Holds the lift motor of a robot arm and lets its belt be tightened. Datum: motor shaft axis, plate underside z 0, x toward the driven pulley.

- Motor hangs below, shaft up: 40 mm frame, pilot Ø30 x 2.5, four Ø4.5 flange holes on Ø46, screws from below.
- Bracket top at z 0, from x 24.5 to 49.5, with M4 threads at x 33.5 and 43.5, y ±31.
- The motor must shift 2 mm each way along x.
- A spring balance sets the belt by pulling the plate back with 80 N; the belt's middle runs at z 11.5.
- The motor pulley's lower flange turns at z 5.
- Long keys must pass straight down at (−21, ±37.5) and (11, ±36).
- Indoors. 800 a year.

A flat plate does it all. I take 4 mm S235, laser-cut and zinc plated: it stays 1 mm under the pulley flange and gives the tapped M4 motor holes more than five threads. The pilot is bored after cutting, since it sets the shaft's place.

The belt pulls 80 N about 9.5 mm above the plate's middle, 760 N mm. The weakest section lies across the pilot hole, 16 mm of metal, and sees about 18 MPa.

Over the bracket the plate is 76 mm wide, with two slots 5 mm wide. Each takes two screws and is 4 mm longer between centres than their spacing, which gives the 2 mm each way. Round the motor it narrows to 46 mm, so the keys pass on both sides. A 4.6 mm hole in the tail, on the belt's centreline at x −25, takes the balance's hook, so the pull does not skew the plate.

The part in CadQuery (millimetres):

```python
"""J3 motor plate. A spring balance, hooked into its tail, tensions the belt. A long key reaches the idler holder's screws and cams on both sides of its neck."""

import math
import cadquery as cq

OUTER_L = 200
LOOSE = {3: 3.8, 4: 5}  # screw holes that are laser-cut or moulded
CUT_PLAY = 0.6  # on the diameter of what passes a laser-cut hole
FRAME_40 = dict(pcd=46, pilot=30)
BELT_PITCH = 3
LIFT_BELT = dict(length=282, small=28, large=48)
PLATE_T, SLOT_TRAVEL, PLATE_R, PLATE_BACK, PLATE_NECK, PULL_X, PULL_D = 4, 4, 4, 31, 23, -25, 4
J3_PLATE_FROM = 138
J3_PLATE_HALF = 38
HEAD_END = 166
HEAD_Y = 31
HEAD_SCREWS = (150, 160)


def both_sides(xs, y):
    return [(x, side * y) for x in xs for side in (-1, 1)]


def pitch_d(teeth):
    return teeth * BELT_PITCH / math.pi


def span(belt):
    """The centre distance at which a belt of stock length is taut."""
    small, large = pitch_d(belt["small"]), pitch_d(belt["large"])
    free = belt["length"] - math.pi * (small + large) / 2
    return round((free + math.sqrt(free**2 - 2 * (large - small) ** 2)) / 4, 1)


J3_MOTOR_X = OUTER_L - span(LIFT_BELT)


def motor_plate(side, screws, y, pull_holes):
    """A plate for a 40 mm motor, from one side of its outline. Two screws at these x stand in each of its slots."""
    return (
        cq.Workplane("XY")
        .polyline([(x, -half) for x, half in side] + side[::-1])
        .close()
        .extrude(PLATE_T)
        .edges("|Z")
        .fillet(PLATE_R)
        .faces(">Z")
        .workplane(origin=(0, 0, 0))
        .hole(FRAME_40["pilot"])
        .pushPoints(pull_holes)
        .hole(PULL_D + CUT_PLAY)
        .polarArray(FRAME_40["pcd"] / 2, 45, 360, 4)
        .hole(4)
        .pushPoints(both_sides([sum(screws) / 2], y))
        .slot2D(screws[1] - screws[0] + SLOT_TRAVEL + LOOSE[4], LOOSE[4])
        .cutThruAll()
    )


rear, front = J3_PLATE_FROM - J3_MOTOR_X, HEAD_END + SLOT_TRAVEL / 2 - J3_MOTOR_X
side = [(-PLATE_BACK, PLATE_NECK), (rear, PLATE_NECK), (rear, J3_PLATE_HALF), (front, J3_PLATE_HALF)]

result = motor_plate(side, [x - J3_MOTOR_X for x in HEAD_SCREWS], HEAD_Y, [(PULL_X, 0)])
```
